Two AAA cells lie side by side, head to tail, in the battery bay of a toy. We need the part that joins them in series at one end of the bay.

Measure from the bay's floor and the middle of its width. The bay is 22 mm wide and 12 deep. The cells' axes lie 5.4 to either side, 5.45 above the floor. On one side the part meets a plus pip, which may be as short as 0.8 mm. On the other it carries a coil spring of 5.5 outside diameter and 0.4 wire, which is soldered on and presses with about 3 N.

At each side wall a keeper leaves a slot of 0.5 mm against the end wall. The keepers are 1.1 thick, 3 high and reach 0.9 into the bay. The part must stay there when cells are changed. It carries 0.3 A for hours and 0.83 A briefly, in damp rooms. Yearly need: 200,000.

The part has to fill a 0.5 mm slot, touch a short pip and locate a spring, so one flat blank with two dimples does it. It is stamped from 0.5 mm DC01 steel, which is cheap at this volume, and nickel plated for contact, solder and damp.

- **Dimples:** both stand 0.7 high at the cells' axes. With a 0.8 pip, the cell's shoulder stays 1.5 from the plate, clear of the 1.1 keepers. The dimple's 4 mm foot also fits inside the spring's 4.7 bore and centres it, so both dimples are the same.
- **Grip:** the plate is 22.04 wide in a 22 bay. A barb on each edge stands out another 0.2 and bites into the side wall. Its slope faces the floor, so the plate pushes in easily and resists coming out.
- **Height:** 10 mm covers the whole spring and stays below the door. The lower corners are bevelled to find the slots, and the upper ones are rounded.

CAD program (CadQuery, mm):

```python
"""Bridge contact."""

import cadquery as cq


def both(*half):
    """A symmetric outline from its +u half."""
    return [*half, *[(-x, y) for x, y in reversed(half) if x]]


LEAD_IN = 0.3
CELL_PITCH = 10.8
CELL_ROOM = 5.45
BAY_HALF = 11
CONTACT_T, CONTACT_H, CONTACT_GRIP = 0.5, 10, 0.02
DIMPLE_D, DIMPLE_H = 2.6, 0.7  # reaches past the keepers to the shortest pip of IEC LR03, 0.8; it also centres a spring
BARB_H, BARB_Y = 0.2, (1, 2.2)  # cuts into the side of the slot
BRIDGE_DIMPLES = [(way * CELL_PITCH / 2, CELL_ROOM) for way in (1, -1)]


def barbed_edge(half):
    """A contact's edge, from the bay's floor up."""
    return [(half - LEAD_IN, 0), (half, BARB_Y[0]), (half + BARB_H, BARB_Y[1]), (half, BARB_Y[1]), (half, CONTACT_H)]


def bridge_outline():
    return both(*barbed_edge(BAY_HALF + CONTACT_GRIP))


points = bridge_outline()
cone = cq.Solid.makeCone(DIMPLE_D / 2 + DIMPLE_H, DIMPLE_D / 2, DIMPLE_H)
dimples = cq.Workplane("XY").pushPoints(BRIDGE_DIMPLES).eachpoint(lambda loc: cone.moved(loc))

plate = (
    cq.Workplane("XY")
    .polyline(points)
    .close()
    .extrude(CONTACT_T)
    .edges("|Z and >Y")
    .fillet(1)
    .union(dimples.translate((0, 0, CONTACT_T)))
    .cut(dimples)
)

result = plate
```
